- One of four uprights of a wheeled instrument table, between a caster and the top.
- Datum: the leg's lower end, on its axis, z up.
- At z = 761 it meets the flat underside of a 4 mm stainless plate. The axis is 15.3 mm from two of the plate's edges, and a weld bead needs about 2.5 mm of plate outside the leg.
- From z = 246 to 279 the corner of a stainless shelf is joined to it.
- At the bottom, a push-in caster socket bears on the end face. Sockets are sold for round tube of 19, 25.4 and 31.8 mm with a wall near 1.6 mm.
- Loads: 314 N down; 125 N sideways at the floor, at z = -71.
- The table must not rock or sway noticeably. Wiped with disinfectant and hosed.
- 4,000 a year.

Stock tube suits the socket and needs almost no work, so the leg is a plain length of stainless 304, belt finished and welded to plate and shelf as like metal.

The plate limits the diameter: 15.3 - 2.5 = 12.8 mm of radius. That rules out 31.8 mm, and 25.4 mm fits with 2.6 mm to spare for the bead. A 19 mm tube would fit too, but it has little more than a third of the bending stiffness.

With a 1.6 mm wall the section modulus is 670 mm³. The sideways load acts 317 mm below the shelf's lower edge, so 125 x 317 / 670 = 59 MPa, against a yield of 205. The downward load hardly counts.

The length is 761 mm. Each leg is sawn square to a stop and deburred, because unequal legs would make the table rock and the socket's flange needs a flat end. There are no holes: the bore of 22.2 mm takes the socket as it is, and its open lower end vents the tube during welding.

The part in OpenSCAD (millimetres):

```openscad
// Leg.

$fn = 96;

HEIGHT = 864;
SKIRT = 32;
LEG_D = 25.4;
LEG_WALL = 1.6;  // the stock wall nearest to 16 gauge
CASTER_H = 65;
FLANGE_H = 6;
LEG_Z = CASTER_H + FLANGE_H;
LEG_L = HEIGHT - SKIRT - LEG_Z;

module leg() {
    linear_extrude(LEG_L)
        difference() {
            circle(d = LEG_D);
            circle(d = LEG_D - 2 * LEG_WALL);
        }
}

leg();
```
